The sealed air duct of a cabinet air conditioner needs a lid, which also takes the pull when riggers lift the unit. Any one eye may carry the full 560 N.

Dimensions are in mm, from the centre of the duct's top edge.
- The duct is a steel channel, 452.5 wide inside and 117 deep between its back and its front lips.
- Two lifting bosses of 22.2 diameter pass through at x ±180, 93.5 in front of the duct's back. Each is welded into a plate, 80 × 106, that lies under the lid and pushes up on it.
- Nuts in the duct's back, at x ±85 and ±209, have their centres 21 below the top. Each needs a clear circle of 20.
- The duct's front wall seals against the lid with a tape 15 high, from 5 to 20 below the top.
- The unit's cover lies 1.8 above the lid.

The air inside is humid. Make 2,000 a year.

With only 1.8 mm free above, the lid's walls must point down. I laser-cut 1.52 mm galvanised sheet and fold it to a shallow tray, 452.5 × 117 mm, with walls 20 mm high.

The walls do two jobs. They lie flat against the channel's back, sides and lips, where spot welds carry the lifting force into the frame. The front wall is also the landing for the 15 mm sealing tape. Sealant closes the small gaps where the walls nearly meet at the corners.

The bosses pass through 22.8 mm holes with 0.3 mm of play all round. They don't hang on the edge of these holes: the plate beneath presses up on the sheet and spreads the pull toward the walls.

Four round notches in the rear wall, 9 mm high, clear the nuts. Without them the wall, 20 mm high, would reach 9 mm into their clear circles.

The part in OpenSCAD (millimetres):

```openscad
// Duct roof. z = 0 on its top.

$fn = 96;

SHEET = 1.21;
HEAVY = 1.52;
BEND_R = 1.5;
CORNER_GAP = 0.3;
WIDTH = 460;
HALF = WIDTH / 2;
NUT_HEAD_T = 1;  // blind rivet nuts
CHASSIS_HALF = HALF - SHEET - NUT_HEAD_T;
BAY_HALF = CHASSIS_HALF - HEAVY;
CHASSIS_H = 1077;
DUCT_DEPTH = 120;
BAY_W = 2 * BAY_HALF;
BAY_D = DUCT_DEPTH - 2 * HEAVY;
ROOF_H = 20;
LIFT_NUTS = [for (x = [-180, 180]) [x, -95]];
LIFT_D = 22.225;
LIFT_PLAY = 0.3;
MOUNT_X = 209;
MOUNT_BAR_X = 85;
MOUNT_Z = 56;
MOUNT_PITCH = 200;
MOUNT_ROWS = 6;
MOUNT_TOP_Z = MOUNT_Z + (MOUNT_ROWS - 1) * MOUNT_PITCH;
NUT_ROOM = 20;  // sheets that lie on the chassis are notched round a mounting nut's collar
eps = 0.01;


// A rectangle on y = 0 with its two lower corners rounded.
module round_bottom(w, h, r) {
    hull() {
        for (s = [-1, 1])
            translate([s * (w / 2 - r), r]) circle(r);
        translate([-w / 2, h - 1]) square([w, 1]);
    }
}

// Section of a sheet bent up at both ends.
module folded(w, h, t, radius = BEND_R) {
    difference() {
        round_bottom(w, h, radius + t);
        translate([0, t]) round_bottom(w - 2 * t, h - t + eps, radius);
    }
}

// A floor on z = 0 with four walls that nearly meet at the corners.
module make_tray(w, d, h, t) {
    x = w / 2;
    y = d / 2;
    relief = BEND_R + 1.5 * t;
    short = 2 * (t + CORNER_GAP);

    rotate([90, 0, 0])
        linear_extrude(d - 2 * relief, center = true) folded(w, h, t);
    rotate([90, 0, 90])
        linear_extrude(w - 2 * relief, center = true) folded(d, h, t);

    // above the corner reliefs the walls run on
    for (left = [-x, x - t])
        translate([left, short / 2 - y, relief]) cube([t, d - short, h - relief]);
    for (near = [-y, y - t])
        translate([short / 2 - x, near, relief]) cube([w - short, t, h - relief]);
}


difference() {
    mirror([0, 0, 1]) make_tray(BAY_W, BAY_D, ROOF_H, HEAVY);

    for (p = LIFT_NUTS)
        translate([p[0], p[1] + DUCT_DEPTH / 2, -HEAVY - eps])
            cylinder(d = LIFT_D + 2 * LIFT_PLAY, h = HEAVY + 2 * eps);

    for (x = [-MOUNT_X, -MOUNT_BAR_X, MOUNT_BAR_X, MOUNT_X])
        translate([x, BAY_D / 2 + eps, MOUNT_TOP_Z - CHASSIS_H])
            rotate([90, 0, 0]) cylinder(d = NUT_ROOM, h = HEAVY + 2 * eps);
}
```
